- Carries two battery packs under the tail of a drone. They are pushed in from behind by hand and held by straps.
- Datum: the hub's centre on the underside of its lower plate, with y toward the tail.
- Packs: 75 × 190 × 63 mm and 1.83 kg each, side by side, from y = 57 to 247. Their tops lie 8 mm below the plate, and 2 mm of foam goes under and ahead of them.
- Plate: 4.5 mm holes at x ±95, y 70 and 104.
- Hangers stand beside it at y = 85, from x = ±104 outward. A tray lies 111 mm below the plate.
- Straps: 20 mm wide. Two go round both packs at y = 167 and 220, and one draws them forward from behind.
- Load: 218 N downward in a hard landing.
- Dew and mud. 60 a year.

The packs need a floor, two sides and a front stop, with the rear left open. One folded sheet gives all of that: a channel 168 mm wide inside, with flanges under the hub plate and a lip 16 mm high at the front. At 60 a year, laser and brake need no special tool. 5052-H32 in 2 mm takes the 2 mm inside bends, and it is anodised.

The packs' centre lies 48 mm behind the rear screws, so the cradle hangs out like a bracket. In a landing the rear pair of screws carries 218 × 82/34 = 526 N. The side walls are deep there and taper to 40 mm at the tail, where little load is left.

The flanges end at x = ±103, just short of the hangers. Windows in floor and walls take out mass. Slots in the floor pass the two main straps, and one in each wall anchors the strap that draws the packs against the lip.

CAD program (build123d, mm):

```python
"""Cradle. z = 0 is its floor."""

import math
from build123d import *

CLEAR = {2.5: 2.9, 3: 3.4, 4: 4.5}  # clearance holes
LEG_L = 454
LEG_SPLAY = 15
SOCKET_SEAT = 18
TEE_SEAT = 14
SKID_L = 260
SKID_END_L = 200
SKID_DROOP = 3
SKID_COLLAR_L = 14
SKID_COLLAR_BORE = 35
CUSHION_D = 32
CUSHION_L = 42
CUSHION_BORE = 33
CUSHION_ROUND = (7, 12)
LEG_REACH = SOCKET_SEAT + LEG_L + TEE_SEAT
SKID_TIP = SKID_L / 2 + SKID_COLLAR_L - SKID_COLLAR_BORE + SKID_END_L
SKID_DROP = (SKID_TIP - CUSHION_BORE + CUSHION_L - CUSHION_ROUND[1]) * math.sin(math.radians(SKID_DROOP))
LOWER_Z = CUSHION_D / 2 + (LEG_REACH + SKID_DROP) * math.cos(math.radians(LEG_SPLAY))
PACK = (75, 190, 63)
PACK_X = 38
PACK_FRONT = 57
PACK_GAP = 8
PACK_Z, PACK_TAIL = LOWER_Z - PACK_GAP - PACK[2], PACK_FRONT + PACK[1]
CRADLE_T, CRADLE_BEND, CRADLE_INSIDE, CRADLE_FLANGE_X, CRADLE_FLANGE_END, CRADLE_END = 2, 2, 84, 103, 115, PACK_TAIL
FOAM_T = 2
CRADLE_LIP_Y, CRADLE_Z = PACK_FRONT - FOAM_T, PACK_Z - FOAM_T
CRADLE_FRONT = CRADLE_LIP_Y + CRADLE_BEND
CRADLE_H = LOWER_Z - CRADLE_Z
CRADLE_STEP, CRADLE_TAIL_H, CRADLE_LIP_W, CRADLE_LIP_H = 10, 40, 120, 16
CRADLE_SCREWS = [(x, y) for x in (-95, 95) for y in (70, 104)]
CRADLE_WINDOWS, CRADLE_WINDOW, CRADLE_WINDOW_CORNER = [(x, y) for x in (-PACK_X, PACK_X) for y in (108, 196)], (48, 72), 8
CRADLE_WALL_WINDOW = [(135, 12), (225, 12), (225, 32), (135, 47)]
STRAP_YS = (167, 220)
STRAP_T = 1.2
STRAP_SLOT = (2.5, 22)
TAIL_STRAP_Y, TAIL_STRAP_Z = 238, 21
STRAP_X = PACK_X + PACK[0] / 2
BASE = (Align.CENTER, Align.CENTER, Align.MIN)
CUT = Mode.SUBTRACT
CENTRE = [(0, 0)]


def mirrored(points):
    """Closes an outline that is symmetric about x = 0."""
    return [*points, *((-x, y) for x, y in reversed(points))]


def boss(d, z0, z1, at=CENTRE, plane=Plane.XY, mode=Mode.ADD):
    with Locations(*(plane.location * Pos(x, y, min(z0, z1)) for x, y in at)):
        Cylinder(d / 2, abs(z1 - z0), align=BASE, mode=mode)


def hole(d, z0, z1, at=CENTRE, plane=Plane.XY):
    boss(d, z0, z1, at, plane, CUT)


def outline(points, radius=0, plane=Plane.XY):
    with BuildSketch(plane) as sketch:
        Polygon(*points, align=None)
        if radius:
            fillet(sketch.vertices(), radius)
    return sketch.sketch


def rounded(size, radius, at=CENTRE, plane=Plane.XY):
    with BuildSketch(plane) as sketch:
        with Locations(*at):
            RectangleRounded(size[0], size[1], radius)
    return sketch.sketch


def pull(sketch, z0, z1, mode=Mode.ADD):
    """Extrudes a sketch of the XY plane from z0 to z1."""
    extrude(sketch.moved(Pos(0, 0, z0)), z1 - z0, dir=(0, 0, 1), mode=mode)


def cradle_slots():
    return rounded(STRAP_SLOT, 0.5, [(side * (STRAP_X + STRAP_T / 2), y) for side in (1, -1) for y in STRAP_YS])


def cradle_windows():
    return rounded(CRADLE_WINDOW, CRADLE_WINDOW_CORNER, CRADLE_WINDOWS)


def cradle_wall_openings():
    """A window, and the slot for the tail strap, drawn in y and z."""
    with BuildSketch() as sketch:
        add(outline(CRADLE_WALL_WINDOW, CRADLE_WINDOW_CORNER))
        add(rounded(STRAP_SLOT, 0.5, [(TAIL_STRAP_Y, TAIL_STRAP_Z)]))
    return sketch.sketch


t, inside, outside = CRADLE_T, CRADLE_INSIDE, CRADLE_INSIDE + CRADLE_T
bends = lambda sketch, corners: sketch.vertices().filter_by(lambda v: any(math.dist((abs(v.X), v.Y), c) < 0.01 for c in corners))
with BuildPart() as cradle:
    with BuildSketch(Plane.XZ.offset(-CRADLE_FRONT)) as channel:
        half = [(outside, -t), (outside, CRADLE_H - t), (CRADLE_FLANGE_X, CRADLE_H - t), (CRADLE_FLANGE_X, CRADLE_H), (inside, CRADLE_H), (inside, 0)]
        Polygon(*mirrored(half), align=None)
        fillet(bends(channel, [(inside, 0), (outside, CRADLE_H - t)]), CRADLE_BEND)
        fillet(bends(channel, [(outside, -t), (inside, CRADLE_H)]), CRADLE_BEND + t)
    extrude(amount=CRADLE_END - CRADLE_FRONT, dir=(0, 1, 0))
    taper = [(CRADLE_FLANGE_END, CRADLE_H + 1), (CRADLE_FLANGE_END, CRADLE_H - CRADLE_STEP), (CRADLE_END, CRADLE_TAIL_H), (CRADLE_END, CRADLE_H + 1)]
    extrude(outline(taper, plane=Plane.YZ), 2 * CRADLE_FLANGE_X, both=True, mode=CUT)
    with BuildSketch(Plane.YZ) as lip:
        Polygon((CRADLE_FRONT + 1, -t), (CRADLE_FRONT + 1, 0), (CRADLE_LIP_Y, 0), (CRADLE_LIP_Y, CRADLE_LIP_H), (CRADLE_LIP_Y - t, CRADLE_LIP_H), (CRADLE_LIP_Y - t, -t), align=None)
        fillet(bends(lip, [(CRADLE_LIP_Y, 0)]), CRADLE_BEND)
        fillet(bends(lip, [(CRADLE_LIP_Y - t, -t)]), CRADLE_BEND + t)
    extrude(amount=CRADLE_LIP_W / 2, both=True)
    pull(cradle_windows(), -t, 0, CUT)
    pull(cradle_slots(), -t, 0, CUT)
    extrude(cradle_wall_openings().moved(Location(Plane.YZ)), CRADLE_FLANGE_X, both=True, mode=CUT)
    hole(CLEAR[4], CRADLE_H - t, CRADLE_H, CRADLE_SCREWS)

result = cradle.part
```
